- Lets a gloved hand pull open the inner of two overlapping cabinet doors, once the outer door is open.
- It acts on the inner door's edge lip: 2 mm steel, 30 mm wide, upright, lying flat against a fixed sheet, so no finger gets behind it.
- Datum: the lip's front face and free edge. With the outer door shut, its sheet lies 23 mm in front of the face, its folded flange ends 24 mm inward from the edge, and its lock parts begin 52 mm outward.
- Height available: 500 to 1040 mm above the ground.
- Load: 200 N straight out, when frost holds the door's seal.
- Outdoor cabinet, -45 to +40 °C.
- 300 a year.

Fingers need a space that the lip itself does not offer, and all of it must fit in the 23 mm under the outer door. A Z of 2 mm DC01, cut and folded, does this in one piece; it is welded to the lip and coated with the door.

The foot is 18 mm wide and sits in the 24 mm of lip that the outer door's flange leaves free, with 3 mm to spare on each side. The grip's front is 21 mm above the lip, so the shut door clears it by 2 mm and fingers have at least 19 mm behind it.

The grip runs 21 mm past the lip's free edge, so the hand comes in from the side. It is 100 mm long, enough for four fingers. A pull of 200 N at its middle, 13 mm from the web, bends it with 200 × 13/(100 × 2²/6) = 39 MPa.

CAD program (build123d, mm):

```python
"""Door pull. z = 0 is the lip's front face, x runs outward with the lip's free edge at x = 21, and y is upright."""

from math import acos, sin, tan
from build123d import *

SHEET, SHEET_R = 2, 2
PULL_L = 100
PULL_FOOT = 17
PULL_OUT = 21
PULL_GRIP = 25


def outline(points):
    """A face through (x, y) or (x, y, corner radius)."""
    if sum(a[0] * b[1] - a[1] * b[0] for a, b in zip(points, [*points[1:], points[0]])) < 0:
        points = points[::-1]
    corners = []
    for k, point in enumerate(points):
        here = Vector(*point[:2])
        if len(point) < 3 or not point[2]:
            corners.append([here])
            continue
        a, b = ((Vector(*points[n % len(points)][:2]) - here).normalized() for n in (k - 1, k + 1))
        half, r = acos(a.dot(b)) / 2, point[2]
        corners.append([here + a * (r / tan(half)), here + (a + b).normalized() * (r / sin(half) - r), here + b * (r / tan(half))])
    edges = []
    for corner, following in zip(corners, [*corners[1:], corners[0]]):
        if len(corner) == 3:
            edges.append(Edge.make_three_point_arc(*corner))
        if (following[0] - corner[-1]).length > 1e-6:
            edges.append(Edge.make_line(corner[-1], following[0]))
    return Face(Wire(edges))


def strip(line, t, r):
    """The corners of a strip t thick about a centre line, bent to the inside radius r, or to a point's own."""
    line, bends = [Vector(*p[:2]) for p in line], [p[2] if len(p) > 2 else r for p in line]
    ways = [(b - a).normalized() for a, b in zip(line, line[1:])]
    left, right = [], []
    for point, r, a, b in zip(line, bends, [ways[0], *ways], [*ways, ways[-1]]):
        across, turn = Vector(-a.Y - b.Y, a.X + b.X) * (t / 2 / (1 + a.dot(b))), a.cross(b).Z
        radii = (0, 0) if abs(turn) < 1e-9 else (r, r + t) if turn > 0 else (r + t, r)
        left.append((point.X + across.X, point.Y + across.Y, radii[0]))
        right.append((point.X - across.X, point.Y - across.Y, radii[1]))
    return left + right[::-1]


m = SHEET / 2
with BuildPart() as pull:
    with BuildSketch(Plane.XZ):
        add(outline(strip([(0, m), (PULL_FOOT, m), (PULL_FOOT, PULL_OUT - m), (PULL_FOOT + PULL_GRIP, PULL_OUT - m)], SHEET, SHEET_R)))
    extrude(amount=PULL_L / 2, both=True)

result = pull.part
```
